- Closes the inner side of a sheet-metal box over a gantry beam's end, as far as the beam and its bellows allow. The bellows fold away into the box.
- Datum: the beam's centreline and underside; rear is positive.
- Box rim: 2 mm sheet, 324 mm wide about the centreline, from 35.5 mm below the datum to 229.5 mm above.
- Beam: 160 mm high, with foot lips out to 118 mm each side.
- Bellows: from -153 to +135 mm, top at 225 mm. The front skirt hangs to 3 mm, the rear skirt to 165 mm.
- The bellows must slide through freely.
- Light load; dust and sparks.
- 300 a year.

Beam and bellows fill most of the box's mouth, so what remains is a flat frame, open at the top. It is laser-cut from 2 mm DC01 and welded onto the rim, whose 324 x 265 mm outline it copies.

The cut-out keeps 2 mm from the beam's underside, from its rear lip and from both edges of the bellows, and 3 mm below the rear skirt. It follows that skirt with a step: 120 mm behind the centreline beside the beam, 137 mm above it. A plain rectangle would leave another 17 mm open beside the beam.

There is no upper bar, as only 4.5 mm would be left over the bellows. At the front just a 7 mm strip remains. It is flimsy until it is welded to the rim, so the blank needs careful handling. All edges are broken by 0.3 mm to spare the cloth.

The model, in FreeCAD:

```python
"""Beam end wall. Beam and bellows pass through it, so that the bellows fold away inside the cover.

x runs to the rear from the beam's centreline, and y up from the middle of the rim, 97 mm above the beam's underside."""

import FreeCAD as App
import Part
from FreeCAD import Vector


def both(half, mid=0):
    return (mid - half, mid + half)


EDGE_BREAK = 0.3  # on the cut edges of covers, trays and plates that are too large to tumble
SKIN = 2  # covers
BEAM_Y = 635
BEAM_LOW = 975
BEAM = (3020, 180, 160)
BEAM_LIP = (28, 12)
END_COVER, END_COVER_Z = (98, 324, 265), 1072
X_BELLOWS = (288, 60, 222, 33)
X_BELLOWS_Y = 626
X_BELLOWS_TOP = 1200


def outline(z, corners):
    """A face through the corners (u, v), rounded where a radius follows."""
    points = [Vector(c[0], c[1], z) for c in corners]
    bends = []
    for i, corner in enumerate(corners):
        point = points[i]
        if len(corner) > 2:
            radius = corner[2]
            # the rounded corners are all square
            back = (points[i - 1] - point).normalize()
            ahead = (points[(i + 1) % len(points)] - point).normalize()
            middle = point + (back + ahead) * (radius * (1 - 0.5 ** 0.5))
            bends.append((point + back * radius, middle, point + ahead * radius))
        else:
            bends.append((point,))
    edges = []
    for i, bend in enumerate(bends):
        edges.append(Part.LineSegment(bends[i - 1][-1], bend[0]).toShape())
        if len(bend) > 1:
            edges.append(Part.Arc(*bend).toShape())
    return Part.Face(Part.Wire(edges))


def break_edges(part, t):
    """Both sides of a sheet's outline and openings."""
    return part.makeChamfer(EDGE_BREAK, [e for e in part.Edges if abs(abs(e.CenterOfMass.z) - t / 2) < 0.01])


(width, rear_skirt, front_skirt, _), half, top = X_BELLOWS, END_COVER[1] / 2, END_COVER[2] / 2
front, rear = both(width / 2 + 2, X_BELLOWS_Y - BEAM_Y)
lip, low, step = BEAM[1] / 2 + BEAM_LIP[0] + 2, BEAM_LOW - 2 - END_COVER_Z, X_BELLOWS_TOP - rear_skirt - 3 - END_COVER_Z
corners = [(-half, -top, 3), (half, -top, 3), (half, top, 3), (rear, top), (rear, step), (lip, step), (lip, low), (front, low), (front, top), (-half, top, 3)]
part = outline(-SKIN / 2, corners).extrude(Vector(0, 0, SKIN))
part = break_edges(part, SKIN)

result = part
Part.show(result)
```
